- Guides a motor's splined shaft into a reducer sleeve that the fitter can't see.
- Datum: the shaft's end face.
- Shaft: 24.88 over the teeth with a 1 mm chamfer at the end; in its middle a bore of 10, 3 deep, then an M6 thread down to 18.
- Sleeve: 23.8 between its teeth, free for 17 mm beyond the shaft's end.
- Held by one countersunk M6 x 25 screw, whose head must not stand out.
- Sees only knocks during fitting.
- 3,000 a year.

The cap has to find the sleeve before the teeth meet, and then bring the shaft's end in. The shaft's end face, 22.88 across inside its chamfer, has only 0.46 to spare on each side in the 23.8 bore, and no chamfer is given there. A cap of 21 would stay within that face, but with 1.4 to spare it is too loose to guide the spline: when it rests on the sleeve's wall, the face catches the ends of the teeth by 0.94. Nor would its 10 mm length bring the shaft into line, since its diagonal of 23.3 is less than the bore. So the cap is 23.2 across. It has 0.3 to spare on each side, and its spigot's play adds only 0.03, so the shaft's end follows it in. The 7.5 mm between its chamfers let it lean by about 5 degrees at most. A chamfer of 2 at its front end finds the sleeve from up to 2.3 off the middle.

A spigot 9.95 across and 2 long centres it in the shaft's bore, since a countersunk screw in a clearance hole alone would leave that to the thread. The countersink takes the whole head, and the screw still has 12 mm in the thread.

There is no load to speak of, so free-cutting steel, turned from bar and blackened, is the cheap choice. The other edges are chamfered by 0.5. A shallow groove runs round the middle.

CAD program (build123d, mm):

```python
"""Shaft cap. Leads the spline into its mate. z = 0 bears on the shaft's end."""

from build123d import *

LEAD_IN = 0.5  # chamfer on the rear edge and the spigot's end
CLEARANCE = {3: 3.4, 4: 4.5, 5: 5.5, 6: 6.6}
CAP_D, CAP_L, CAP_GROOVE_Z, CAP_GROOVE_D, CAP_GROOVE_TOOL = 23.2, 10, 5, 21.2, 5
CAP_CHAMFER = 2  # at the front, to find the sleeve
CAP_SPIGOT_D, CAP_SPIGOT_L = 9.95, 2
CAP_COUNTERSINK = 13.44  # ISO 10642 M6


def half_section(*corners):
    """Half of a round piece's section, from (radius, z) or (radius, z, corner radius)."""
    with BuildSketch(Plane.XZ) as section:
        Polygon(*[c[:2] for c in corners], align=None)
        for r, z, size in (c for c in corners if len(c) == 3):
            fillet(section.vertices().sort_by_distance((r, z, 0))[0], size)
    return section.sketch


r, spigot, hole = CAP_D / 2, CAP_SPIGOT_D / 2, CLEARANCE[6] / 2
with BuildPart() as cap:
    revolve(half_section((hole, -CAP_SPIGOT_L), (spigot - LEAD_IN, -CAP_SPIGOT_L), (spigot, LEAD_IN - CAP_SPIGOT_L), (spigot, 0), (r - LEAD_IN, 0), (r, LEAD_IN),
                         (r, CAP_L - CAP_CHAMFER), (r - CAP_CHAMFER, CAP_L), (CAP_COUNTERSINK / 2, CAP_L), (hole, CAP_L - CAP_COUNTERSINK / 2 + hole)), Axis.Z)
    with Locations((0, 0, CAP_GROOVE_Z)):
        Torus((CAP_GROOVE_D + CAP_GROOVE_TOOL) / 2, CAP_GROOVE_TOOL / 2, mode=Mode.SUBTRACT)

result = cap.part
```
